- Base of the sensor head on top of a truck's tower; a box-shaped hood drops over it and is screwed to it.
- Datum: centre of the hood, at the top face of the neck below; x across, y rearwards.
- Neck: M6 threads at 100 x 70, centred at y -10; cable opening 76 x 66, centred at y 4.
- Hood: inside 226 x 134; M5 screws through its front and rear walls at x 0 and ±62, 14 above the datum.
- Carries about 2 kg, including a lidar that must not shake loose or shift.
- Braking up to about 3 m/s2, and floor joints.
- Cables rise through the middle.
- Indoors, 200 needed yearly.

The tray joins two sets of screws at right angles: four down into the neck and six through the hood's walls. A channel does both. It is laser-cut from 3 mm aluminium and folded up along the front and rear, with flanges 30 high. The soft 5052 grade takes the inside radius of 4 without cracking and keeps weight off the top of the tower.

At 225 x 133.2 it fits inside the hood with about 0.5 on each side, so the hood is roughly located before its screws go in. This play can bring the lidar back up to 0.5 aside and 0.2 degrees turned, which is about 36 mm at 10 m, so its alignment is checked after service. Three M5 rivet nuts in each flange, 14 up, give the thin sheet real threads; their heads lie flush and let the hood slide past. Their holes begin only 3.5 above the bend, where folding would pull them oval, so they are drilled and countersunk after it, not laser-cut. A window of 76 x 66 matches the neck's opening. Its corners are rounded, and so is its upper rim, by 1: the laser leaves that edge square, and it would chafe cables that shake against it, so a radius cutter runs round it before folding.

The part in CadQuery (millimetres):

```python
"""Head tray."""

import cadquery as cq

TOWER_T = 3
ARCH_Y = 280
ARCH_DEPTH = 40
NECK_Y = 200
HEAD_HALF = 116
HEAD_Y = 270
HEAD_DEPTH = 140
HEAD_BOLTS, HEAD_SCREW_X, HEAD_SCREW_Z = (100, 70), 62, 14
TRAY_INSET = TOWER_T + 0.4
NECK_MID = (NECK_Y + ARCH_Y + ARCH_DEPTH) / 2
NUT_HOLES, NUT_SINK = {4: 6, 5: 7, 6: 9}, 0.5
CLEAR = {3: 3.4, 4: 4.5, 5: 5.5, 6: 6.6, 8: 9, 10: 11, 12: 13.5}


def nut_holes(body, side, d):
    """For rivet nuts whose small heads lie flush."""
    return (
        body.faces(side)
        .workplane(origin=(0, 0, HEAD_SCREW_Z))
        .rarray(HEAD_SCREW_X, 1, 3, 1)
        .cskHole(NUT_HOLES[d], NUT_HOLES[d] + 2 * NUT_SINK, 90, depth=6)
    )


def make_head_tray():
    half, deep, t = HEAD_HALF - TOWER_T - 0.5, HEAD_DEPTH / 2 - TRAY_INSET, TOWER_T
    neck = NECK_MID - HEAD_Y

    inside = (
        cq.Workplane("XY", origin=(0, 0, t))
        .box(2 * half, 2 * (deep - t), 30, centered=(True, True, False))
        .edges("|X and <Z")
        .fillet(t + 1)
    )
    tray = (
        cq.Workplane("XY")
        .box(2 * half, 2 * deep, 30, centered=(True, True, False))
        .edges("|X and <Z")
        .fillet(2 * t + 1)
        .cut(inside)
    )
    tray = (
        tray.faces("<Z")
        .workplane(origin=(0, neck, 0))
        .rarray(*HEAD_BOLTS, 2, 2)
        .hole(CLEAR[6])
    )

    window = (
        cq.Workplane("XY", origin=(0, neck + 14, -1))
        .box(76, 66, t + 2, centered=(True, True, False))
        .edges("|Z")
        .fillet(10)
    )
    tray = tray.cut(window)
    rim = cq.selectors.BoxSelector((-40, -40, t - 0.01), (40, 40, t + 0.01))
    tray = tray.edges(rim).fillet(1)  # the window's upper rim, which cables shake against

    for side in ("<Y", ">Y"):
        tray = nut_holes(tray, side, 5)
    return tray


result = make_head_tray()
```
